We need the front cover of a horizontal beam that houses a belt axis. Datum: the cover's middle, on its back face.

The beam is 888 long over its end plates and 120 high. Its front rims, 6.5 thick, lie in the plane of the back face. The end plates have M4 threads at ±439, ±20.

A carriage 100 long travels ±255 inside. It comes out to the front through two necks, above and below, each 49.3 to 52.8 from the middle. Its front pads stand 4 mm ahead of the datum face, and its inner parts end 2 mm behind it.

The cover keeps out dust and dropped screws and carries no load. A fitter must be able to bare the belt tensioner, 320 left of the middle, without removing the carriage. Yearly need: 300.

A flat sheet does this job, laser-cut from 5052-H32 and anodised. It is 888 by 120 at the ends, but over the middle 796 mm its height drops to 97. That opens a 5 mm slit along each rim, where the necks run with 0.7 to 0.8 mm on each side.

The slits are longer than the carriage's travel needs. With four M4 screws out and the carriage at the right, the sheet slides about 600 mm to the right before its end tab meets the necks, and the tensioner lies open.

Thickness is 3 mm, which leaves 1 mm to the pads in front. The sheet is held only at its ends, where the screws clamp it flat on end plates and rims, and a push of about 10 N at mid-length takes up the 2 mm behind it. So it must be flat, and it is a shield, not a handhold.

CAD program (CadQuery, mm):

```python
"""Beam cover. With its four screws out it slides sideways through the carriage, and bares the belt tensioner while the carriage stays on."""

import cadquery as cq

CLEAR = {3: 3.4, 4: 4.5, 5: 5.5, 6: 6.6, 8: 9}
BASE_W = 800
COLUMN = (44, 100)
GANTRY_W = BASE_W + 2 * COLUMN[0]
BEAM_H = 120
BEAM_END_T = 10
BEAM_COVER_T = 3
BEAM_WALL = 6.5
SLIT = 5
SLIT_L = 796
BEAM_COVER_SCREWS = (-20, 20)

edge = BEAM_H / 2 - BEAM_WALL - SLIT
part = (
    cq.Workplane("XY")
    .box(GANTRY_W, BEAM_H, BEAM_COVER_T, centered=(True, True, False))
    .edges("|Z")
    .fillet(1)
)
for side in (-1, 1):
    slit = (
        cq.Workplane("XY")
        .box(SLIT_L, BEAM_H - edge, BEAM_COVER_T, centered=(True, True, False))
        .edges("|Z")
        .fillet(1.5)
        .translate((0, side * (edge + BEAM_H) / 2, 0))
    )
    part = part.cut(slit)

screw_x = (GANTRY_W - BEAM_END_T) / 2
result = (
    part.faces(">Z")
    .workplane(origin=(0, 0, BEAM_COVER_T))
    .pushPoints([(x, y) for x in (-screw_x, screw_x) for y in BEAM_COVER_SCREWS])
    .hole(CLEAR[4])
)
```
